- Trim that closes the stepped joint between a robot's lower shell and its recessed side panel, round one corner.
- Datum: the robot's middle and the ground. The outside is flat, 350 from the middle, to 355 forward, bends at radius 80, then follows radius 410 about a point on the middle line, 165 forward. Angles are about that point, from straight sideways.
- Shell: 4 mm thick. Its top edge is at height 370 up to 300 forward, 409 from 339 forward to 51°, slants to 484 at 60°, and is level to 68°.
- Side panel: its face lies 10 inside the outside.
- End panel: 4 thick, with an upright edge at 68°. It stays on when the side, with this trim, is pulled straight out sideways.
- Straight trims carry on from 290 forward and from height 544 at 68°; they copy this section.
- Outdoors. 120 a year.

The path bends in plan and steps in height at once, so no bent strip follows it. At 120 a year I print it in PA12, about 320 mm long over its ends, then smooth and paint it.

One section is swept along the path with mitred corners. It starts flush with the shell, falls away in a 45° bevel, and ends 12 mm from the edge in a 1.5 mm land on the panel. A lip 8 mm wide and 5.7 thick reaches behind the shell. Gaps of 0.15 mm at shell and panel take the adhesive.

The end panel must not trap it. There the lip narrows to 5 mm and stands 2.5 mm clear behind the panel. As the side is pulled out, the lip moves 5 × tan 22° = 2.0 mm towards the panel before it is free, so it passes. The lip changes over 20 mm of length.

The model, in CadQuery:

```python
"""Border step right."""

import math
import cadquery as cq

BOND = 0.15  # adhesive gap
HALF_WIDTH = 350
NOSE, END_R, BLEND_R = 575, 410, 80
END_CENTRE = NOSE - END_R
BLEND_ANGLE = math.degrees(math.acos((HALF_WIDTH - BLEND_R) / (END_R - BLEND_R)))
FLAT_END = END_CENTRE + (END_R - BLEND_R) * math.sin(math.radians(BLEND_ANGLE))
WALL = 4
BORDER_STEP, BORDER_MID, BORDER_LOW = 484, 409, 370
BORDER_LOW_X, BORDER_MID_X = 300, 339
BORDER_JOINT_X, BORDER_STUB, CHORD_ANGLE = 290, 60, 40  # straight strips meet printed corners
SEAM_ANGLE, STEP_ANGLE, SLANT_ANGLE = 68, 60, 51  # round the end arc, from the side
BORDER_WIDTH, BORDER_LIP, BORDER_LAND, RECESS = 12, 8, 1.5, 10
COVER_LAP = 5  # width of the lip behind an end panel
SEAM_RELIEF, LIP_RUN_OUT = 2.5, 20  # the border's lip stands clear behind the end panels, so that a side pulls out past them
UP = cq.Vector(0, 0, 1)


def sin(degrees):
    return math.sin(math.radians(degrees))


def cos(degrees):
    return math.cos(math.radians(degrees))


def station(angle):
    """The distance round the outside from the middle of the side to that angle on the end arc."""
    return FLAT_END + math.radians(BLEND_ANGLE) * BLEND_R + math.radians(angle - BLEND_ANGLE) * END_R


def wrap(s, z, depth):
    """The point at station s and height z, that deep under the outside."""
    if s <= FLAT_END:
        return cq.Vector(s, depth - HALF_WIDTH, z)
    if s <= station(BLEND_ANGLE):
        angle = math.degrees((s - FLAT_END) / BLEND_R)
        return cq.Vector(FLAT_END + (BLEND_R - depth) * sin(angle), BLEND_R - HALF_WIDTH - (BLEND_R - depth) * cos(angle), z)
    angle = BLEND_ANGLE + math.degrees((s - station(BLEND_ANGLE)) / END_R)
    return cq.Vector(END_CENTRE + (END_R - depth) * sin(angle), -(END_R - depth) * cos(angle), z)


BORDER_BEVEL = RECESS - BOND - BORDER_LAND
# width and face of the part of the border that lies behind the shell or an end panel
SHELL_LIP, SEAM_LIP = (BORDER_LIP, WALL + BOND), (COVER_LAP, WALL + SEAM_RELIEF)


def border_section(lip):
    """Distance in from the window's edge, and depth under the outside."""
    width, face = lip
    return [(BOND, 0), (BORDER_WIDTH - BORDER_BEVEL, 0), (BORDER_WIDTH, BORDER_BEVEL), (BORDER_WIDTH, RECESS - BOND), (-width, RECESS - BOND), (-width, face), (BOND, face)]


def make_border_corner():
    """The border's section swept round the corner, with mitres."""
    blend, end = station(BLEND_ANGLE), station(SEAM_ANGLE)
    low = [(end, BORDER_STEP + BORDER_STUB), (end, BORDER_STEP), (end - LIP_RUN_OUT, BORDER_STEP), (station(STEP_ANGLE), BORDER_STEP), (station(SLANT_ANGLE), BORDER_MID), (blend, BORDER_MID),
           (FLAT_END, BORDER_MID), (BORDER_MID_X, BORDER_MID), (BORDER_LOW_X, BORDER_LOW), (BORDER_JOINT_X, BORDER_LOW)]
    path = [cq.Vector(*p) for p in low]
    inward = [(b - a).normalized().cross(UP) for a, b in zip(path, path[1:])]
    mitres = [(a + b) * (1 / (1 + a.dot(b))) for a, b in zip(inward[:1] + inward, inward + inward[-1:])]
    lips = [SEAM_LIP if spot.x == end else SHELL_LIP for spot in path]
    sections = [[(spot + mitre * across, depth) for across, depth in border_section(lip)] for spot, mitre, lip in zip(path, mitres, lips)]
    faces = [
        cq.Face.makeFromWires(cq.Wire.makePolygon([wrap(p.x, p.y, depth) for p, depth in section], close=True))
        for section in (sections[0], sections[-1])
    ]
    for first, second in zip(sections, sections[1:]):
        rails = []
        for (a, here), (b, there) in zip(first, second):
            middle_spot = (a + b) * 0.5
            start = wrap(a.x, a.y, here)
            middle = wrap(middle_spot.x, middle_spot.y, (here + there) / 2)
            stop = wrap(b.x, b.y, there)
            straight = (start + stop - middle * 2).Length < 1e-3
            rails.append(cq.Edge.makeLine(start, stop) if straight else cq.Edge.makeThreePointArc(start, middle, stop))
        faces += [cq.Face.makeRuledSurface(a, b) for a, b in zip(rails, rails[1:] + rails[:1])]
    swept = cq.Solid.makeSolid(cq.Shell.makeShell(faces))
    # The corner pieces are drawn along their chord, which keeps them compact in the printer.
    return cq.Workplane(obj=swept.rotate(cq.Vector(0, 0, 0), UP, -CHORD_ANGLE))


result = make_border_corner()
```
